A small motor without mounting threads must be held against the inner face of a robot's upright, where its pilot already centres the front end. From the motor's axis at that face, the body is 24.2 mm across and 35.5 long; its rear end carries a boss 8.5 across and two lugs, 4.4 wide and 4 high, centred 9 above and below the axis, all 2.9 long, with a 2 mm foam pad between motor and holder that works at 1.4. A solder tag for the motor's leads stands 3 out from the end of each lug. The upright is 45 deep and has M2 threads 19.5 to front and rear; other screw tips may emerge 5.5 above and below each thread. The holder resists 8.4 mN m and, in a fall, 18 N, and 150 are made a year.

The motor offers nothing to screw into, so it is clamped from behind. A hat section in 1 mm 5052 sheet does it with four bends: a web across the motor's end, two legs beside the can and two feet on the upright.

The depth follows from the stack: 35.5 of motor, 1.4 of squeezed foam and 1 of sheet make 37.9. The legs are 25 apart inside, which leaves 0.4 beside the can.

An 8.7 hole steadies the rear boss. Two notches, 4.6 wide, take the lugs and stop the can turning. The force there is only 0.0084/0.018 = 0.5 N a lug. The lugs are 2.9 long, so they reach past the foam and right through the web.

The strap is 17 high, so the notches are open at its edges and the solder tags stay in reach. Each foot has one 2.4 hole for its screw and two more that clear the neighbouring screw tips.

CAD program (CadQuery, mm):

```python
"""Motor strap. Its web is on z = 0, its feet lie on the upright. The notches take the brush cap's lugs, and with them the motor's torque."""

import cadquery as cq

CAN_L = 30.5
CAP_L = 5
CAP_BOSS_D = 8.5
TAG_AT = 9
LUG_W = 4.4
LUG_T = 4
STRAP_W, STRAP_H, STRAP_PLAY = 27, 17, 0.2
CUSHION_SQUEEZE = 0.6
BRIDGE_HOLE_Y, BRIDGE_HOLE_PITCH = 19.5, 11
FRAME_D = 45
M2_CLEAR = 2.4
PLATE_T = 1
PLATE_R = 1.5
FLANGE_CORNER = 2
PAD_T = 2


def grid(pitches, y=0):
    """The four corners of a rectangular hole pattern."""
    return [(i * pitches[0] / 2, y + j * pitches[1] / 2) for j in (1, -1) for i in (-1, 1)]


def row(count, pitch):
    return [(k - (count - 1) / 2) * pitch for k in range(count)]


BRIDGE_HOLES = grid((2 * BRIDGE_HOLE_Y, BRIDGE_HOLE_PITCH))
STRAP_HOLES = [(y, 0) for y in row(2, 2 * BRIDGE_HOLE_Y)]
STRAP_DEPTH = CAN_L + CAP_L + PAD_T - CUSHION_SQUEEZE + PLATE_T
STRAP_BOSS_HOLE, STRAP_NOTCH = CAP_BOSS_D + STRAP_PLAY, (LUG_W + STRAP_PLAY, LUG_T + STRAP_PLAY)
STRAP_FOOT_HOLES = STRAP_HOLES + BRIDGE_HOLES

outer, inner, end = STRAP_W / 2, STRAP_W / 2 - PLATE_T, FRAME_D / 2
strap = (
    cq.Workplane("XZ")
    .polyline([
        (-end, STRAP_DEPTH), (-inner, STRAP_DEPTH), (-inner, PLATE_T),
        (inner, PLATE_T), (inner, STRAP_DEPTH), (end, STRAP_DEPTH),
        (end, STRAP_DEPTH - PLATE_T), (outer, STRAP_DEPTH - PLATE_T), (outer, 0),
        (-outer, 0), (-outer, STRAP_DEPTH - PLATE_T), (-end, STRAP_DEPTH - PLATE_T),
    ])
    .close()
    .extrude(STRAP_H / 2, both=True)
    # bends, inside and outside
    .edges("|Y exc (<X or >X or <Z or >Z)").fillet(PLATE_R)
    .edges("(|Y and (<Z or >Z)) exc (<X or >X)").fillet(PLATE_R + PLATE_T)
    # foot corners
    .edges("|Z and (<X or >X)").fillet(FLANGE_CORNER)
)

strap = (
    strap.copyWorkplane(cq.Workplane("XY"))
    .circle(STRAP_BOSS_HOLE / 2)
    .cutBlind(STRAP_DEPTH)
    .pushPoints([(0, y) for y in row(2, 2 * TAG_AT)])
    .rect(*STRAP_NOTCH)
    .cutBlind(STRAP_DEPTH)
    .pushPoints(STRAP_FOOT_HOLES)
    .circle(M2_CLEAR / 2)
    .cutBlind(STRAP_DEPTH)
)

result = strap
```
